- Carries a net canopy over a crib, from behind the bed's rear board. One per crib, 1,000 a year.
- Datums: the floor, and the rear board's outer face.
- Board: upright, top edge at 975 mm. It has an M8 nut at 430 mm. A saddle, made to suit this part, holds it to the board at 945 mm.
- Hoop: a horizontal ring of 5 mm steel wire, 258 mm across its centreline, to be welded on with its underside at 1,733.5 mm. Its front lies 214 mm forward of the datum face. A cross bar of the same wire runs sideways through its middle, 85 mm forward.
- The net hangs at least 47 mm behind the datum face.
- Load: a 50 N tug at the hoop in any direction.
- The canopy must not turn about the upright.

I choose one steel tube with one bend: up behind the board, then forward under the hoop. It ends just past the hoop's front, so it is welded there and at the cross bar.

The tug acts about 791 mm above the saddle. In 20 x 1.5 mm tube that gives 50 x 791 / 375 = 105 MPa, well under the yield of S355. The tube reaches only 20 mm behind the board, inside the net. The bend's 50 mm radius is 2.5 diameters, gentle enough for a thin wall.

A round foot could turn on its bolt. The lowest 32 mm is therefore pressed flat, to 3 mm thick and about 31 mm wide, on the side that touches the board. An 8.5 mm hole there takes the M8 bolt, and the flat lying on the board stops the pole from turning. The tube swells back to round over the next 24 mm. Powder coating follows the welding.

CAD program (CadQuery, mm):

```python
"""Pole. Rises on the z axis, 10 mm behind the rear board's outer face, and reaches forward, towards -y; its foot is pressed flat against that board. z is the height over the floor."""

from math import pi
import cadquery as cq

BOARD = 18
REAR_Y = 331
POLE_D, POLE_WALL, POLE_LOW, POLE_BOLT, POLE_FLAT, POLE_R, POLE_TIP = 20, 1.5, 412, 430, 32, 50, 120
POLE_Y = REAR_Y + BOARD / 2 + POLE_D / 2
HOOP_WIRE = 5
CORD = 1.5
CROWN_Z = 1740
HOOP_Z = CROWN_Z - CORD - HOOP_WIRE / 2
POLE_TOP = HOOP_Z - (HOOP_WIRE + POLE_D) / 2

wall, flat = POLE_WALL, POLE_LOW + POLE_FLAT
wide, tube = pi * (POLE_D - wall) / 2 + wall, flat + 1.2 * POLE_D
foot_y = wall - POLE_D / 2


def transition(z, width, height, d):
    """A loft from the flat slot at height z to the round tube."""
    return (
        cq.Workplane("XY", origin=(0, foot_y, z))
        .slot2D(width, height)
        .workplane(offset=tube - z)
        .center(0, -foot_y)
        .slot2D(d + 0.02, d)
        .loft()
    )


path = (
    cq.Workplane("YZ")
    .moveTo(0, tube)
    .lineTo(0, POLE_TOP - POLE_R)
    .tangentArcPoint((-POLE_R, POLE_TOP), relative=False)
    .lineTo(POLE_TIP - POLE_Y, POLE_TOP)
)
outer = transition(flat, wide, 2 * wall, POLE_D)
inner = transition(flat + 0.5, wide - 2 * wall, 0.1, POLE_D - 2 * wall)
foot = cq.Workplane("XY", origin=(0, foot_y, POLE_LOW)).slot2D(wide, 2 * wall).extrude(POLE_FLAT)
bolt = cq.Workplane("XZ", origin=(0, 0, POLE_BOLT)).circle(4.25).extrude(POLE_D, both=True)

result = (
    cq.Workplane("XY", origin=(0, 0, tube))
    .circle(POLE_D / 2)
    .circle(POLE_D / 2 - wall)
    .sweep(path)
    .union(outer)
    .cut(inner)
    .union(foot)
    .cut(bolt)
)
```
